This piece closes a toy pony's head from behind and backs its ears. In the head's frame, y runs back along the muzzle, z up, x left.

- Face and ear fronts: the joint lies at y 1, -5, -12, 0 and 8 for z -72, -28, 6, 15 and 75, with straight lines between, plus 0.33|x|. The face's bosses for 2.6 and 2.2 mm screws end at y 2 (5.4 mm, x ±24, z -16) and y 4.5 (4.6 mm, x ±7.5, z 22). At the throat this piece's floor runs on past the joint: there the face's underside is cut away to a circle of 50.3 mm, centred on the neck's flat at y 15.5, z -24.3.
- Ear fronts: 22 wide, up to z 50. Their 4.6 mm bosses end at y 14.6, x ±22.8, z 34.5.
- Neck: its roof lies under a flat through (y 14.1, z -24.9) that rises 24° to the rear. A tongue 20 x 22 enters from the front, with ledges 26 wide, 2.1 above the flat.
- Mane: a soft tape 3.7 thick with a 6 mm hem, along the crown and down to z 10 behind.

Loads are a 90 N pull on ear or mane and a 0.34 N m twist. We need 100,000 a year.

Every screw in this piece lies along the muzzle, so it is drawn that way, injection moulded in ABS with 2 mm walls round the head. The ears' backs are part of it, so a pull on an ear goes straight into the shell.

Six wells open to the rear. They take the screws for face and ears and leave the front clean. Each well's tube is recessed 1.5 to locate the boss that it meets.

The floor is 2 thick, to lie between the neck's roof and its ledges. Its slot is closed behind and open toward the face. It leaves 0.1 on each side of the tongue at its closed end and widens forward, so the neck slides in easily and the face can then shut it in.

The mane's slot runs through a raised band on the crown. It is 3 wide at the back and about 4 at the front. The tape squeezes in, but the 6 mm hem can't pass.

The part in build123d (millimetres):

```python
"""Skull."""

import math
from bisect import bisect
from functools import cache
from build123d import *

WALL = 2.0
FLOOR = 1.6
SPIGOT = 1.5
DRAFT = 0.6
RIB = 1.1
FAIRNESS = 0.06  # how closely a skin follows its sections
BEYOND = 50  # bosses and ribs run on this far, and end where they meet the wall
BIG = dict(d=2.6, pilot=2.15, clear=2.9, boss=5.4, well=5.4, tube=8.0, head=4.9, high=2.16)
SMALL = dict(d=2.2, pilot=1.8, clear=2.5, boss=4.6, well=4.6, tube=7.0, head=4.2, high=1.83)
HEAD_SEAT_AT = Location((0, -17.3, 192.5), (54, 0, 0))  # the flat under the skull
TENON = (10, 22, 11.5)
HEAD_AT = Location((0, -42, 207), (30, 0, 0))
HEAD = [  # y, half width, jaw, crown, widest line, fullness below and above it, hollow of the eye
    (-72, 0, -19.5, -19.5, -19.5, 2.3, 2.3, 0),
    (-67, 11.8, -29, -8, -17.5, 2.5, 2.6, 0),
    (-56, 15.3, -31.2, -4, -17, 2.6, 2.6, 0),
    (-42, 18, -32.4, 4.5, -15, 2.5, 2.3, 0.08),
    (-27, 24.8, -34.2, 21.5, -10, 2.5, 2.2, 0.15),
    (-12, 32.5, -35.4, 31, -7, 2.5, 2.4, 0.05),
    (3, 34.8, -36, 33.8, -5, 2.4, 2.35, 0),
    (22, 30.5, -32.8, 27.5, -3, 2.3, 2.25, 0),
    (38, 15.5, -21, 13.5, -3, 2.2, 2.1, 0),
    (46, 0, -3.5, -3.5, -3.5, 2, 2, 0),
]
HEAD_SEAM, HEAD_SEAM_SWEEP = [(-72, 1), (-28, -5), (6, -12), (15, 0), (75, 8)], 0.33  # z, y on the middle plane; it sweeps back toward the cheeks
HEAD_WIDEST = [(-40, 1), (-22, 1), (4, -1), (20, 7), (36, 2)]  # z, how far the widest line lies behind its row
CREST, CREST_HIGH = [(-6, 11, 1.2), (6, 11, 1.2), (16, 10.5, 1), (28, 9, -1.2)], 16  # the band between the ears: y, half width, rise over the crown
EAR = [(10, 19, 8, 15), (19, 19.7, 11.2, 18.5), (31, 21.8, 10.3, 14.5), (43, 25.4, 6, 7), (50.5, 28.2, 0, 0)]  # z, middle, half width, depth
EAR_ROOM = [(12, 19, 6.6, 14), (19, 19.7, 9.4, 16.6), (31, 21.7, 8.4, 12.4), (41, 24.6, 4.8, 6), (46.5, 26.7, 0, 0)]
EAR_FRONT = 3.6
EAR_SCREW = (22.8, 34.5)
HEAD_SCREWS = [(24, -16, 2, 23), (7.5, 22, 4.5, 19.5)]  # x, z, y of the boss's end, depth of the pilot
THROAT_AT, THROAT_D = (0, 1.5), 49.8  # the skull's floor, where it enters the face
MANE_SLOT, MANE_SLOT_END = 3.4, 10


def tan(degrees):
    return math.tan(math.radians(degrees))


def polar(r, degrees):
    return r * math.cos(math.radians(degrees)), r * math.sin(math.radians(degrees))


def between(table, s):
    """The value at s on straight lines through the table's points."""
    k = min(max(bisect([row[0] for row in table], s), 1), len(table) - 1)
    (a, p), (b, q) = table[k - 1], table[k]
    return p + (q - p) * min(max((s - a) / (b - a), 0), 1)


class Fair:
    """Fair curves through rows of sizes. An end that is shut closes as a dome."""

    def __init__(self, rows, shut=(False, False)):
        self.rows, self.shut, self.span = rows, shut, (-shut[0], shut[1])
        self.t = [self.angle(row[0]) for row in rows]
        steps = [b - a for a, b in zip(self.t, self.t[1:])]
        rates = [[(q - p) / h for p, q in zip(a, b)] for a, b, h in zip(rows, rows[1:], steps)]
        self.bend = [[0] * len(rows[0]) for _ in rows]
        for _ in range(40):
            for k in range(1, len(rows) - 1):
                g, h = steps[k - 1], steps[k]
                self.bend[k] = [(6 * (q - p) - g * a - h * b) / (2 * (g + h)) for p, q, a, b in zip(rates[k - 1], rates[k], self.bend[k - 1], self.bend[k + 1])]

    def angle(self, s):
        share = min(max((s - self.rows[0][0]) / (self.rows[-1][0] - self.rows[0][0]), 0), 1)
        return math.acos(-self.span[0] - (self.span[1] - self.span[0]) * share) if any(self.shut) else share

    def __call__(self, s):
        t = self.angle(s)
        k = min(bisect(self.t, t), len(self.t) - 1)
        h = self.t[k] - self.t[k - 1]
        u = (t - self.t[k - 1]) / h
        return [p + (q - p) * u - h * h * u * (1 - u) * ((2 - u) * a + (1 + u) * b) / 6 for p, q, a, b in zip(self.rows[k - 1], self.rows[k], self.bend[k - 1], self.bend[k])][1:]

    def stations(self, count, tip=0.035):
        a, b = self.t[0] + tip * self.shut[0], self.t[-1] - tip * self.shut[1]
        turns = [a + (b - a) * k / (count - 1) for k in range(count)]
        shares = [(-math.cos(t) - self.span[0]) / (self.span[1] - self.span[0]) for t in turns] if any(self.shut) else turns
        return [self.rows[0][0] + (self.rows[-1][0] - self.rows[0][0]) * share for share in shares]


def oval(half, low, high, below=2, above=None, mid=None, hollow=0, count=48):
    """Points round a section. Fullness 2 is an ellipse; hollow dents it on both upper diagonals."""
    mid, points = (low + high) / 2 if mid is None else mid, []
    for k in range(count):
        c, s = polar(1, 360 * k / count)
        n = above if s > 0 and above else below
        r = (abs(c) ** n + abs(s) ** n) ** (-1 / n) * (1 - hollow * math.exp(-(((math.degrees(math.atan2(s, abs(c))) - 50) / 22) ** 2)))
        points.append((half * r * c, mid + r * s * (high - mid if s > 0 else mid - low)))
    return points


def skin(rings, inset=0):
    """A smooth solid through rings of points, or the one that lies so far inside it."""
    count, last = len(rings[0]), len(rings) - 1
    centre = lambda ring: sum(ring, Vector()) / count
    normal = lambda i, j: (rings[i][(j + 1) % count] - rings[i][j - 1]).cross(rings[min(i + 1, last)][j] - rings[max(i - 1, 0)][j]).normalized()
    way = math.copysign(inset, normal(last // 2, 0).dot(rings[last // 2][0] - centre(rings[last // 2])) * inset)
    moved = [[p - normal(i, j) * way for j, p in enumerate(ring)] for i, ring in enumerate(rings)]
    for i in (0, last):  # flat ends
        axis, middle = (rings[i][0] - rings[i][count // 2]).cross(rings[i][count // 4] - rings[i][3 * count // 4]).normalized(), centre(moved[i])
        moved[i] = [p - axis * axis.dot(p - middle) for p in moved[i]]
    side = Face.make_surface_from_array_of_points([ring + ring[:1] for ring in moved], FAIRNESS, min_deg=3)
    rims = sorted(side.edges(), key=lambda edge: (edge @ 0 - edge @ 1).length)[:2]
    return Solid(Shell([side, *(Face(Wire(rim)) for rim in rims)]))


def spun(plane, profile):
    """A solid of revolution about the plane's normal, from (radius, height) corners."""
    return plane * Solid.revolve(Face(Wire.make_polygon([(r, 0, z) for r, z in profile])), 360, Axis.Z)


def boss(plane, at, d, length=BEYOND, draft=DRAFT, lead=0):
    """A round boss or core pin that widens from its free end, which lies on the plane."""
    way = math.copysign(1, length)
    tip = [(d / 2 - lead, 0), (d / 2, way * lead)] if lead else [(d / 2, 0)]
    return spun(plane * Pos(*at), [(0, 0), *tip, (d / 2 + (abs(length) - lead) * tan(draft), length), (0, length)])


def bore(plane, at, d, depth, lead=0.3, draft=DRAFT):
    """A cored hole with a lead-in at its mouth, which lies on the plane. A seat that grips has no draft."""
    way = math.copysign(1, depth)
    return spun(plane * Pos(*at), [(0, -way * 0.2), (d / 2 + lead + 0.2, -way * 0.2), (d / 2, way * lead), (d / 2 - (abs(depth) - lead) * tan(draft), depth), (0, depth)])


def well(plane, at, screw, length=BEYOND):
    """The room for a screw's head, from its seat on the plane outward, with the hole through the floor."""
    way, r = math.copysign(1, length), screw["well"] / 2
    under = -way * (FLOOR + 0.1)
    return spun(plane * Pos(*at), [(0, under), (screw["clear"] / 2, under), (screw["clear"] / 2, 0), (r, 0), (r + abs(length) * tan(DRAFT), length), (0, length)])


def socket_tube(plane, at, screw, length=BEYOND):
    """The tube round a screw's well. Its end is recessed to locate the boss that bears on the plane."""
    rim = plane.offset(-math.copysign(SPIGOT, length))
    return boss(rim, at, screw["tube"], length) - bore(rim, at, screw["boss"] + 0.25, math.copysign(SPIGOT, length), 0.2)


def rib(plane, a, b, length=BEYOND, thick=RIB, draft=DRAFT):
    """A rib from a to b that thickens from its free edge, which lies on the plane."""
    a, b, grow = plane.from_local_coords(a), plane.from_local_coords(b), abs(length) * tan(draft)
    along, up = (b - a).normalized(), plane.z_dir * math.copysign(1, length)
    long, across = (b - a).length, along.cross(up)
    return Solid.make_wedge(long, abs(length), thick, -grow, -grow, long + grow, thick + grow, Plane(a - across * thick / 2, along, across))


def prism(corners, direction):
    return Solid.extrude(Face(Wire.make_polygon(corners)), direction)


def slab(plane, low, high, size=400):
    """All that lies between two heights over a plane."""
    return Solid.make_box(size, size, high - low, Plane(plane * Pos(-size / 2, -size / 2, low)))


JAW = Plane(HEAD_AT.inverse() * HEAD_SEAT_AT)


def head_plane(y):
    """Across the head; its normal points to the muzzle."""
    return Plane.XZ.offset(-y)


def head_seam(x, z):
    return between(HEAD_SEAM, z) + HEAD_SEAM_SWEEP * abs(x)


@cache
def head_skin(inset=0):
    rows, widest = Fair(HEAD, (True, True)), Fair(HEAD_WIDEST)
    ring = lambda y, half, jaw, crown, mid, below, above, hollow: [Vector(x, y + widest(z)[0] * math.exp(-(((y - 4) / 22) ** 2)), z) for x, z in oval(half, jaw, crown, below, above, mid, hollow)]
    return skin([ring(y, *rows(y)) for y in rows.stations(50)], inset)


def crown(y):
    """The top of the head on its middle plane."""
    return Fair(HEAD, (True, True))(y)[2]


def crest():
    """The raised band in which the mane's slot lies; it sinks into the back of the head."""
    rows = Fair(CREST)
    ring = lambda y, half, rise: [Vector(x, y, z) for x, z in oval(half, crown(y) + rise - CREST_HIGH, crown(y) + rise, 3.5, count=32)]
    return skin([ring(y, *rows(y)) for y in rows.stations(12)])


@cache
def ear_skin(kind):
    """The left ear: its "back", the "room" in that, or its flat "front"."""
    rows = Fair(EAR_ROOM if kind == "room" else EAR, (False, True))

    def ring(z, middle, half, depth):
        depth, full = (EAR_FRONT * min(half / 4, 1) ** 0.5, 4) if kind == "front" else (max(depth, half), 2.1)
        points, start = oval(half, -depth, depth, full, count=40), 10 if kind == "front" else 30
        return [Vector(middle + x, head_seam(middle + x, max(z, HEAD_SEAM[-2][0])) + y, z) for x, y in points[start:] + points[:start]]

    return skin([ring(z, *rows(z)) for z in rows.stations(26, 0.07)])


@cache
def face_zone():
    """All that lies before the head's seam and above its flat underside."""
    outline = [(0, y, z) for z, y in [*HEAD_SEAM, (HEAD_SEAM[-1][0], -140), (HEAD_SEAM[0][0], -140)]]
    half = prism(outline, (80, 80 * HEAD_SEAM_SWEEP, 0))
    return half.fuse(half.mirror(Plane.YZ)) - slab(JAW, -100, 0)


def head_screws():
    return [(way * x, z, y, depth, screw) for (x, z, y, depth), screw in zip(HEAD_SCREWS, (BIG, SMALL)) for way in (1, -1)]


EAR_BOSS_Y = head_seam(*EAR_SCREW) + 4.5


def both_ears(shape):
    return [shape, shape.mirror(Plane.YZ)]


@cache
def skull_outside():
    """The back of the head and of both ears, with the crest and six wells for screws."""
    with BuildPart() as part:
        add(head_skin())
        add(crest())
        add(both_ears(ear_skin("back").split(head_plane(-5), Keep.BOTTOM)))
        split(bisect_by=JAW)
        add([well(head_plane(y + FLOOR), (x, z), screw, -BEYOND) for x, z, y, _, screw in head_screws()], mode=Mode.SUBTRACT)
        add(both_ears(well(head_plane(EAR_BOSS_Y + FLOOR), EAR_SCREW, SMALL, -20)), mode=Mode.SUBTRACT)
    return part.part


@cache
def skull_hollow():
    """Its floor has the slot for the neck's tenon, and its crown the slot for the mane."""
    half, long, _ = TENON
    with BuildPart() as room:
        add(head_skin(WALL))
        add(both_ears(ear_skin("room").split(head_plane(-5), Keep.BOTTOM)))
        split(bisect_by=JAW.offset(WALL))
        add(face_zone())
        add(boss(JAW.offset(-1), THROAT_AT, THROAT_D, WALL + 1), mode=Mode.SUBTRACT)  # the underside runs on to the throat
        add([socket_tube(head_plane(y), (x, z), screw, -BEYOND) for x, z, y, _, screw in head_screws()], mode=Mode.SUBTRACT)
        add(both_ears(socket_tube(head_plane(EAR_BOSS_Y), EAR_SCREW, SMALL, -14)), mode=Mode.SUBTRACT)
        add(JAW * prism([(x, y, -1) for x, y in ((half + 0.1, long / 2 + 0.25), (half + 0.7, -40), (-half - 0.7, -40), (-half - 0.1, long / 2 + 0.25))], (0, 0, WALL + 1.5)))
        add(rib(head_plane(48), (0, MANE_SLOT_END), (0, 36), 50, MANE_SLOT - 0.4))
    return room.part


outside = skull_outside()
hollow = skull_hollow()

with BuildPart() as piece:
    add(outside)
    add(hollow, mode=Mode.SUBTRACT)

result = piece.part
```
